- Housing of a three-jaw air gripper, bolted to a robot wrist. Depths run from the jaw face.
- Jaws, every 120°: neck 9.93 mm wide; foot 15.6 mm wide, 4.04 to 8.97 mm deep; 4 mm radial travel.
- Levers, 6 mm thick, on 5 × 16 mm dowels square to each jaw, 18.5 mm out and 19 mm deep. Hubs of 8.5 mm must sink 3.8 mm at assembly.
- Rod 9.94 mm; its seal 10 × 2.
- Piston 29.7 mm; stops at 33.5 mm, and at a plug face 48.1 mm deep.
- Plug 32.9 mm, 4.2 mm thick, behind it a DIN 472 ring, 33 × 1.2.
- Wrist: three M5 on a 44 mm circle, 4 mm dowel, 33 mm spigot.
- Two M5 air fittings; two switches in 6 × 3.5 mm slots.
- Cover disc 31.5 × 1.9 mm, flush; three M3 on a 24 mm circle.
- 0.6 MPa; 710 N on one dowel. Below 400 g.
- 500 a year.

Mass rules out steel, and jaws and rod need a hard surface to slide on. I take 6061-T6 bar, turned at both ends, milled and hard anodised. At 500 a year casting tools would not remove enough machining to pay.

The guides are cut 10 and 16 mm wide, with 4 mm lips. Pockets 6.2 mm wide hold the levers. Each has a well 27.5 mm deep, because a sunk hub reaches 27.05 mm. Less their chamfers, the dowels grip 4.4 mm on each side: 710 N over 2 × 4.4 × 5 mm is 16 MPa. Their holes continue at 4.8 mm for a punch.

The cylinder is 30 mm, opened to 31.4 mm near the rear port so that the piston seal clears its edge at assembly. Short tapers lead the plug's seal into its 33 mm bore, which also takes the spigot. Three hollow flanks run the full length, and the wrist threads are turned 20° from the ports to clear them.

CAD program (CadQuery, mm):

```python
"""Body."""

from math import radians, tan
import cadquery as cq

JAWS = 3
JAW_ANGLES = [360 / JAWS * k for k in range(JAWS)]
FLANK_ANGLES = [a + 180 / JAWS for a in JAW_ANGLES]
STROKE = 5.1
EDGE = 0.5  # outer chamfers and lead-ins
BREAK = 0.3  # small chamfers
DRILL_POINT = 140
M3 = 3
M3_PITCH = 0.5
M3_DRILL = 2.5
M5 = 5
M5_PITCH = 0.8
M5_DRILL = 4.2
RUN_OUT = 3  # pitches of drilled hole under a blind thread
CHIP_ROOM = 1  # drilled hole under a reamed one
MOUTH = 0.2  # countersink of a thread, and the rim of the cover's recess
HEAD_D, HEAD_DEPTH = 70, 14
COLLAR_D, COLLAR_DEPTH = 62, 28
BARREL_D, LENGTH = 60, 57
FLANK_R, FLANK_AT, SLOT_FLANK_AT = 70, 28, 27.5
FLANKS = {SLOT_FLANK_AT: FLANK_ANGLES[:1], FLANK_AT: FLANK_ANGLES[1:]}  # the flank with the switch slots is cut deeper
GUIDE_NECK, GUIDE_FOOT, GUIDE_LIP, GUIDE_DEPTH = 10, 16, 4, 9
SLOT_ANGLE, SLOT_PITCH, SLOT_FLOOR = FLANK_ANGLES[0], 12, 21
SLOT_MOUTH, SLOT_WIDTH, SLOT_HEIGHT = 4.6, 6, 3.5
PORT_ANGLE, PORT_DEPTHS = JAW_ANGLES[1], (33.5, 47.5)
PORT_THREAD, PASSAGE_D, PASSAGE_END = 5, 2, 13
PORT_FACE_D, PORT_FACE_AT = 9, 29.6  # flat seat for the fitting's gasket
PIN_D, PIN_AT, PIN_DEPTH = 5, 18.5, 19
PIN_LENGTH = 16
PIN_HOLE = PIN_D - 0.01
PIN_DRILL = 4.8  # runs right through, for a slave pin at assembly and a punch at service
PIN_ENTRY = 5.1  # guides the pin square to its press fit
CHAMBER_D, CHAMBER_DEPTH = 19, 24.5
POCKET_WIDTH, POCKET_END = 6.2, 26.2
WELL_START = 12
WELL_DEPTH = 27.5
BORE, BORE_FLOOR = 30, 33.5
RELIEF_D, RELIEF_DEPTH, RELIEF_LEAD = 31.4, 46, 2  # keeps the piston seal off the rear port's edge
PLUG_BORE = 33  # behind the ring it is the pilot, 33 H8, for a wrist plate's spigot up to 3.3 long
PLUG_LEAD, PLUG_FLARE = 1.1, 0.4  # 20 degree lead-ins for the plug's seal, at the mouth and again past the ring's groove
ROD_BORE = 10  # guides rod and piston through the whole dividing wall
ROD_GROOVE_D = 13.3
SEAL_GROOVE = 2.5
ROD_SEAL_DEPTH = (CHAMBER_DEPTH + BORE_FLOOR) / 2
RING_GROOVE_D, RING_GROOVE, RING_DEPTH = 34.7, 1.3, 53.5  # the standard asks for a land of 2.6 behind it
MOUNT_PCD, MOUNT_ANGLE, MOUNT_THREAD = 44, 100, 10  # clear of the ports and the switch slots
DOWEL_D, DOWEL_DRILL, DOWEL_DEPTH, DOWEL_ANGLE = 4, 3.8, 5, 180
RECESS_D = 32
COVER_THICK = 1.9
SCREW_PCD = 24
SCREW_THREAD = 7.5
PISTON_LENGTH = 9.5
PLUG_DEPTH = BORE_FLOOR + PISTON_LENGTH + STROKE
PLUG_SEAT = PLUG_DEPTH - 0.2  # pushed home on this shoulder, the plug leaves the ring's whole groove free


def point_length(d):
    """Length of a drill's cone."""
    return d / 2 / tan(radians(DRILL_POINT / 2))


def turned(points):
    """A profile of (radius, z) points, revolved about the z axis."""
    return cq.Workplane("XZ").polyline(points).close().revolve(360, (0, 0, 0), (0, 1, 0))


def swung(part, angle):
    """The part, turned about the body's axis."""
    return part.rotate((0, 0, 0), (0, 0, 1), angle)


def blind_hole(d, depth, drill, drill_depth, mouth=0.0):
    """A tapped or reamed hole from z = 0 downward, with the drilled hole under it and a chamfer at its mouth."""
    top = [(d / 2 + mouth, 0), (d / 2, -mouth)] if mouth else [(d / 2, 0)]
    return turned([
        (0, 0), *top, (d / 2, -depth), (drill / 2, -depth),
        (drill / 2, -drill_depth), (0, -drill_depth - point_length(drill)),
    ])


def m5_hole(depth):
    return blind_hole(M5, depth, M5_DRILL, depth + RUN_OUT * M5_PITCH, MOUTH)


PIN_SIDES = (1, -1, 1)

BODY_OUTSIDE = [
    (HEAD_D / 2, 0), (HEAD_D / 2, EDGE - HEAD_DEPTH), (HEAD_D / 2 - EDGE, -HEAD_DEPTH),
    (COLLAR_D / 2, -HEAD_DEPTH), (COLLAR_D / 2, -COLLAR_DEPTH), (BARREL_D / 2, -COLLAR_DEPTH),
    (BARREL_D / 2, EDGE - LENGTH), (BARREL_D / 2 - EDGE, -LENGTH),
]
CYLINDER = [
    (PLUG_BORE / 2 + PLUG_FLARE, -LENGTH), (PLUG_BORE / 2, PLUG_LEAD - LENGTH), (PLUG_BORE / 2, -PLUG_SEAT),
    (RELIEF_D / 2, -PLUG_SEAT), (RELIEF_D / 2, -RELIEF_DEPTH),
    (BORE / 2, RELIEF_LEAD - RELIEF_DEPTH), (BORE / 2, -BORE_FLOOR),
]
ROD_GUIDE = [
    (ROD_BORE / 2 + BREAK, -BORE_FLOOR), (ROD_BORE / 2, BREAK - BORE_FLOOR),
    (ROD_BORE / 2, -CHAMBER_DEPTH - BREAK), (ROD_BORE / 2 + BREAK, -CHAMBER_DEPTH),
]
CHAMBER = [
    (CHAMBER_D / 2, -CHAMBER_DEPTH), (CHAMBER_D / 2, -COVER_THICK - BREAK), (CHAMBER_D / 2 + BREAK, -COVER_THICK),
    (RECESS_D / 2, -COVER_THICK), (RECESS_D / 2, -MOUTH), (RECESS_D / 2 + MOUTH, 0),
]

# Head, collar and barrel
body = turned([(0, 0), *BODY_OUTSIDE, (0, -LENGTH)])

# Three hollow flanks leave three lobes
for at, angles in FLANKS.items():
    flank = cq.Workplane("XY").center(at + FLANK_R, 0).circle(FLANK_R).extrude(-LENGTH)
    for angle in angles:
        body = body.cut(swung(flank, angle))
body = body.faces(">Z").edges().chamfer(EDGE)

# Cylinder, rod guide, lever chamber and cover recess, with the grooves for rod seal and retaining ring
body = body.cut(turned([(0, -LENGTH), *CYLINDER, *ROD_GUIDE, *CHAMBER, (0, 0)]))
body = body.cut(
    cq.Workplane("XY", origin=(0, 0, -ROD_SEAL_DEPTH - SEAL_GROOVE / 2)).circle(ROD_GROOVE_D / 2).extrude(SEAL_GROOVE)
)
# The groove's unloaded flank leads the plug's seal back into its bore
ring_top = RING_GROOVE - RING_DEPTH
body = body.cut(turned([
    (0, -RING_DEPTH), (RING_GROOVE_D / 2, -RING_DEPTH), (RING_GROOVE_D / 2, ring_top),
    (PLUG_BORE / 2 + PLUG_FLARE, ring_top), (PLUG_BORE / 2, ring_top + PLUG_LEAD), (0, ring_top + PLUG_LEAD),
]))

# T-shaped jaw guides, chamfered under their lips
neck, foot, lip = GUIDE_NECK / 2, GUIDE_FOOT / 2, GUIDE_DEPTH - GUIDE_LIP
guide = (
    cq.Workplane("YZ", origin=(0, 0, -GUIDE_DEPTH))
    .polyline([
        (-foot, 0), (foot, 0), (foot, lip), (neck + BREAK, lip), (neck, lip + BREAK), (neck, GUIDE_DEPTH),
        (-neck, GUIDE_DEPTH), (-neck, lip + BREAK), (-neck - BREAK, lip), (-foot, lip),
    ])
    .close()
    .extrude(HEAD_D)
)
for angle in JAW_ANGLES:
    body = body.cut(swung(guide, angle))

# Lever pockets in the guides' floors, each with a well and a lead-in
pocket = (
    cq.Workplane("XY", origin=(POCKET_END / 2, 0, 0))
    .slot2D(POCKET_END + POCKET_WIDTH, POCKET_WIDTH)
    .extrude(-CHAMBER_DEPTH)
)
well = (
    cq.Workplane("XY", origin=((WELL_START + POCKET_END) / 2, 0, -CHAMBER_DEPTH))
    .slot2D(POCKET_END - WELL_START + POCKET_WIDTH, POCKET_WIDTH)
    .extrude(CHAMBER_DEPTH - WELL_DEPTH)
)
lead_in = (
    cq.Workplane("XY", origin=(POCKET_END / 2, 0, -GUIDE_DEPTH))
    .slot2D(POCKET_END + POCKET_WIDTH + 2 * BREAK, POCKET_WIDTH + 2 * BREAK)
    .extrude(-BREAK, taper=45)
)
for angle in JAW_ANGLES:
    for tool in (pocket, well, lead_in):
        body = body.cut(swung(tool, angle))

# Two undercut switch slots
for y in (SLOT_PITCH / 2, -SLOT_PITCH / 2):
    for height, width in ((SLOT_HEIGHT, SLOT_WIDTH), (HEAD_D / 2 - SLOT_FLOOR, SLOT_MOUTH)):
        slot = cq.Workplane("XY", origin=(SLOT_FLOOR, y, -LENGTH)).box(
            height, width, LENGTH, centered=(False, True, False)
        )
        body = body.cut(swung(slot, SLOT_ANGLE))

# Holes for the fulcrum pins: drilled through, and reamed as far as the pins go
reamed = (HEAD_D + PIN_LENGTH) / 2
for angle, side in zip(JAW_ANGLES, PIN_SIDES):
    pin_plane = cq.Plane(origin=(PIN_AT, side * HEAD_D / 2, -PIN_DEPTH), xDir=(1, 0, 0), normal=(0, side, 0))
    for d, depth in ((PIN_DRILL, HEAD_D), (PIN_HOLE, reamed), (PIN_ENTRY, reamed - PIN_LENGTH)):
        body = body.cut(swung(cq.Workplane(pin_plane).circle(d / 2).extrude(-depth), angle))

# Spot-faced air ports and their passages
passage_length = PORT_FACE_AT - PASSAGE_END
seat = cq.Workplane("XY").circle(PORT_FACE_D / 2).extrude(EDGE)
passage = turned([
    (0, 0), (PASSAGE_D / 2, 0), (PASSAGE_D / 2, -passage_length), (0, -passage_length - point_length(PASSAGE_D)),
])
for depth in PORT_DEPTHS:
    for tool in (seat, m5_hole(PORT_THREAD), passage):
        port = tool.rotate((0, 0, 0), (0, 1, 0), 90).translate((PORT_FACE_AT, 0, -depth))
        body = body.cut(swung(port, PORT_ANGLE))

# Threads for the cover screws
screw_hole = blind_hole(M3, SCREW_THREAD, M3_DRILL, SCREW_THREAD + RUN_OUT * M3_PITCH).translate(
    (SCREW_PCD / 2, 0, -COVER_THICK)
)
for angle in FLANK_ANGLES:
    body = body.cut(swung(screw_hole, angle))

# Mounting threads and dowel hole
mount_hole = m5_hole(MOUNT_THREAD).rotate((0, 0, 0), (1, 0, 0), 180).translate((MOUNT_PCD / 2, 0, -LENGTH))
for angle in JAW_ANGLES:
    body = body.cut(swung(mount_hole, MOUNT_ANGLE + angle))
dowel_hole = (
    blind_hole(DOWEL_D, DOWEL_DEPTH, DOWEL_DRILL, DOWEL_DEPTH + CHIP_ROOM, BREAK)
    .rotate((0, 0, 0), (1, 0, 0), 180)
    .translate((MOUNT_PCD / 2, 0, -LENGTH))
)
body = body.cut(swung(dowel_hole, DOWEL_ANGLE))

result = body
```
